The tip of a piezoelectric bender has to be tied to a small film hinge below it. Two equal faces, one on each side of the hinge's film, make this end of the link. Forty faces a year.

Take the hinge's axis as the datum. The film is 1.1 mm wide and must stay bare for 0.085 mm above the axis. The bender's tip is 0.7 mm wide and 0.39 mm thick, and its middle is 0.654 mm above the axis. It passes through the link at right angles. When the robot is assembled, the link has to shift up to 0.05 mm up or down on the tip, so that both wings can be set level before epoxy fixes it.

The joint carries up to 0.14 N, by estimate, both ways, at 110 Hz.

An opening closed all round holds the tip in both directions, so the face is a small eye: 1.1 mm wide like the film, 0.98 mm high, in 0.06 mm phenolic laminate.

The opening is 0.73 by 0.49 mm. That leaves 0.015 mm on each side of the tip to keep it central, and 0.05 mm above and below for levelling. Epoxy then fills the rest. Its corners have reliefs, because a laser's round corner would catch the square tip.

Below the opening about 0.3 mm of sheet remains, which gives the hinge film its bonding area. Each wall beside it is 0.185 mm. The bar above is weakest, 0.136 mm high at the reliefs: fixed at both ends, with 0.07 N spread over 0.73 mm, it sees about 23 MPa, against 100 MPa.

Both faces are slotted in their sheets, pressed on dowels with the film and then cut out by laser, which keeps the two openings in line.

CAD program (build123d, mm):

```python
"""Link eye. Face with the slot that takes the actuator's tip.

Drawn flat, with y up the link; y = 0 is the face's lower edge, 0.085 mm above the hinge's axis.
"""

from build123d import *

FACE_T = 0.06  # each face of a link
FILM_T = 0.0175  # polyimide in the transmission; thinner film yields or buckles under the laminate wings
ADHESIVE_T = 0.0125  # acrylic sheet under each face, and nowhere else
BONDED_T = FILM_T + 2 * ADHESIVE_T
STRIP_T = BONDED_T + 2 * FACE_T
PLAY = 0.015  # on each side of whatever enters a slot; epoxy wicks in once the pieces are home
CORNER_R = 0.09  # inside corners, a little over half the kerf
RELIEF_OFF = 0.06  # from the walls of a square corner to the middle of its relief
ACTUATOR_Z = 2.42
TIP_W = 0.7
CERAMIC_T = 0.11
CORE_T, BOND_T = 0.04, 0.005
PLY_T = 0.06
INNER_ELECTRODE = CORE_T / 2 + BOND_T  # from the middle plane
ELECTRODE = INNER_ELECTRODE + CERAMIC_T
STACK_T = 2 * (ELECTRODE + PLY_T)
STROKE_Z = 2.05
CRANK_RISE = 0.05  # of its hinge over the stroke axis: evens the half strokes, and puts dead centre at 79 degrees
COUPLER_L = 1.1
UPSTAND_H = 0.45
KNEE_GAP = 0.17
CRANK_Z = STROKE_Z + CRANK_RISE
KNEE_Z = CRANK_Z - COUPLER_L
YOKE_Z = KNEE_Z - UPSTAND_H
LINK_GAP = KNEE_GAP
LINK_BASE_Z = YOKE_Z + STRIP_T / 2
FOOT_H = 0.3
LINK_W, LINK_L = 1.1, 0.75  # LINK_L lies between its two hinges
EYE_W = LINK_W
EYE_H = 0.98
EYE_TRIM = 0.05  # up and down on the tip, to set the arms level
LINK_LOW_Z = LINK_BASE_Z + FOOT_H + LINK_GAP / 2  # the two hinges
LINK_HIGH_Z = LINK_LOW_Z + LINK_L
EYE_Z = LINK_HIGH_Z + LINK_GAP / 2


def socket(width, height):
    """Square opening with a relief in each corner."""
    with BuildSketch() as opening:
        Rectangle(width, height)
        with GridLocations(width - 2 * RELIEF_OFF, height - 2 * RELIEF_OFF, 2, 2):
            Circle(CORNER_R)
    return opening.sketch


slot = socket(TIP_W + 2 * PLAY, STACK_T + 2 * EYE_TRIM)
with BuildPart() as eye:
    with BuildSketch():
        Rectangle(EYE_W, EYE_H, align=(Align.CENTER, Align.MIN))
        with Locations((0, ACTUATOR_Z - EYE_Z)):
            add(slot, mode=Mode.SUBTRACT)
    extrude(amount=FACE_T)

result = eye.part
```
